A quadcopter's computer needs a roof that a student can take off without tools, and a microcontroller rides on top of it. Datum: centre of the computer's top face, millimetres, front toward -y.

- Computer board: 64 x 48, 1.6 thick. Screw heads 4.7 across and 1.4 high at (±29, ±21).
- Front edge: a plug from x 8 to 28, rising to z 12.9; wires also rise inside the front.
- Rear edge: sockets and USB plugs from x -21 to 22, up to z 4.1.
- On the roof: a board 17.8 x 61 centred at y -0.5. Fourteen wires come up into it, in two rows at x ±7.6, from y -7 to 8.5.
- The microcontroller's housing takes 2.2 tapping screws from inside at (±11.6, ±12).
- Plugs below reach up to z -7.8; near the front they fill x -8.5 to 8.5 and 14 to 31.
- It must keep fog drips off and stay on in flight.

Make five a year.

Tool-free removal suggests a snap fit, and the board's own edges are there to grip. The cover is a 68 x 60 x 18 mm box with 1.2 mm walls, printed in PETG on its roof so that the inside needs few supports.

A ramped barb on each side, 12 mm long, catches 0.7 mm under the board's edge. Its upper face slopes too, so a fingertip under the rim frees it. Four corner posts rest on the board round the screw heads, with 0.3 mm play, and are cut away on their inner sides to clear the front plug.

The posts would catch on the screw heads if the cover came down crooked. Four tapered ribs therefore meet the board's front and rear edges first and centre it.

The roof's inside lies 13.6 mm above the board, which clears the plug by 0.7 mm. The rear wall has a 49 x 10 mm opening for the ports. Two slots in the roof pass the wires, and four 2.4 mm holes take the housing's screws.

The model, in build123d:

```python
"""Cover. Four tapered ribs lead it onto the computer's ends, and it rests on the corners, round the screw heads.
Ramps snap under the board's side edges and let go to a fingertip under the rim. z = 0 is that rim; the datum, the centre of the computer's top face, lies at (0, 7, 3.2)."""

import math
from build123d import *

TAPPING_CLEAR = 2.4
PRINT_PLAY = 0.3
PCB_T, WALL = 1.6, 1.2
COMPUTER_W, COMPUTER_L, COMPUTER_Y, COMPUTER_PITCH = 64, 48, 7, (58, 42)  # Coral Dev Board Mini
CARRIER_Z = 75
SPACER_L = 12
CARRIER_TOP = CARRIER_Z + PCB_T
COMPUTER_Z = CARRIER_TOP + SPACER_L
COVER_W, COVER_L, COVER_H, COVER_Y, COVER_Z, BARB, BARB_SLOPE = 68, 60, 18, 4, 87, 0.7, 0.8
GUIDE_X, GUIDE_DROP, GUIDE_H, GUIDE_ANGLE = (10.5, 26.5), (6, 2.5), 1.8, 55  # the cover's front and rear guide ribs
STEP_SCREWS = [(x, y) for x in (-11.6, 11.6) for y in (-5, 19)]
TEENSY_Y = 6.5
PIN_PITCH = 2.54
TEENSY_ROW, TEENSY_PINS = 3 * PIN_PITCH, 24
TEENSY_FIRST = TEENSY_Y - (TEENSY_PINS - 1) / 2 * PIN_PITCH
HARNESS_PINS = range(9, 16)
HEADER_PLUG = (19.8, 6, 10.4)
HEADER_WAYS = 12
UP = (Align.CENTER, Align.CENTER, Align.MIN)
SIDES = (-1, 1)
BOARD_PLACES = [(sx * COMPUTER_PITCH[0] / 2, COMPUTER_Y + sy * COMPUTER_PITCH[1] / 2) for sy in SIDES for sx in SIDES]
FLIP = Rot(180, 0, 0)
HEADER_PLUG_X = (10 - HEADER_WAYS / 4) * PIN_PITCH

board_top, inner_x = COMPUTER_Z + PCB_T - COVER_Z, COVER_W / 2 - WALL
under = COMPUTER_Z - COVER_Z
with BuildPart() as cover:
    with Locations((0, COVER_Y, 0)):
        Box(COVER_W, COVER_L, COVER_H, align=UP)
        fillet(cover.edges().filter_by(Axis.Z), 0.8)
        chamfer(cover.faces().sort_by(Axis.Z)[-1].edges(), 0.4)
        Box(COVER_W - 2 * WALL, COVER_L - 2 * WALL, COVER_H - WALL, align=UP, mode=Mode.SUBTRACT)
    with Locations(*[(x, y, board_top) for x, y in BOARD_PLACES]):  # posts
        Cylinder(3.6, COVER_H - WALL - board_top, align=UP)
    with Locations(*[(math.copysign(inner_x, x), y, board_top) for x, y in BOARD_PLACES]):
        Box(2, 5, COVER_H - WALL - board_top, align=UP)
    with Locations(*[Pos(x, y, board_top) * FLIP for x, y in BOARD_PLACES]):
        Hole(4.7 / 2 + PRINT_PLAY, COVER_H - WALL - board_top)
    with Locations((0, COMPUTER_Y, board_top)):  # the posts are open toward the header
        Box(2 * (HEADER_PLUG_X + PRINT_PLAY) + HEADER_PLUG[0], COMPUTER_L + 2, COVER_H - WALL - board_top, align=UP, mode=Mode.SUBTRACT)
    for s, x, drop in zip(SIDES, GUIDE_X, GUIDE_DROP):  # guide ribs, which centre it before the posts reach the screw heads
        seat, wall = COMPUTER_Y + s * (COMPUTER_L / 2 + PRINT_PLAY), COVER_Y + s * COVER_L / 2
        tip = seat + s * min((GUIDE_H + drop) / math.tan(math.radians(GUIDE_ANGLE)), abs(wall - seat) - 0.9)
        with BuildSketch(*[Plane.YZ.offset(side * x) for side in SIDES]):
            Polygon(*[(seat, COVER_H - WALL), (seat, GUIDE_H), (tip, -drop), (wall, -drop), (wall, COVER_H - WALL)][::s], align=None)
        extrude(amount=WALL / 2, both=True)
    with BuildSketch(Plane.XZ.offset(-COMPUTER_Y)):  # barbs
        for s in SIDES:
            edge = COMPUTER_W / 2
            corners = [(s * inner_x, 0), (s * inner_x, under + BARB_SLOPE * (inner_x - edge)), (s * (edge - BARB), under - BARB_SLOPE * BARB), (s * (edge + PRINT_PLAY), 0)]
            Polygon(*corners[::s], align=None)
    extrude(amount=6, both=True)
    with Locations((0, COVER_Y + COVER_L / 2, 0)):  # opening for the computer's ports
        Box(49, 2 * WALL, 10, align=UP, mode=Mode.SUBTRACT)
    with BuildSketch(Plane.XY.offset(COVER_H)):  # ways for the harness, under the microcontroller's pins
        with Locations(*[(s * TEENSY_ROW, TEENSY_FIRST + (HARNESS_PINS[0] + HARNESS_PINS[-1]) / 2 * PIN_PITCH) for s in SIDES]):
            SlotCenterToCenter((len(HARNESS_PINS) - 1) * PIN_PITCH, 2.6, rotation=90)
    extrude(amount=-WALL, mode=Mode.SUBTRACT)
    with Locations(*[(x, y, COVER_H) for x, y in STEP_SCREWS]):
        Hole(TAPPING_CLEAR / 2, WALL)

result = cover.part
```
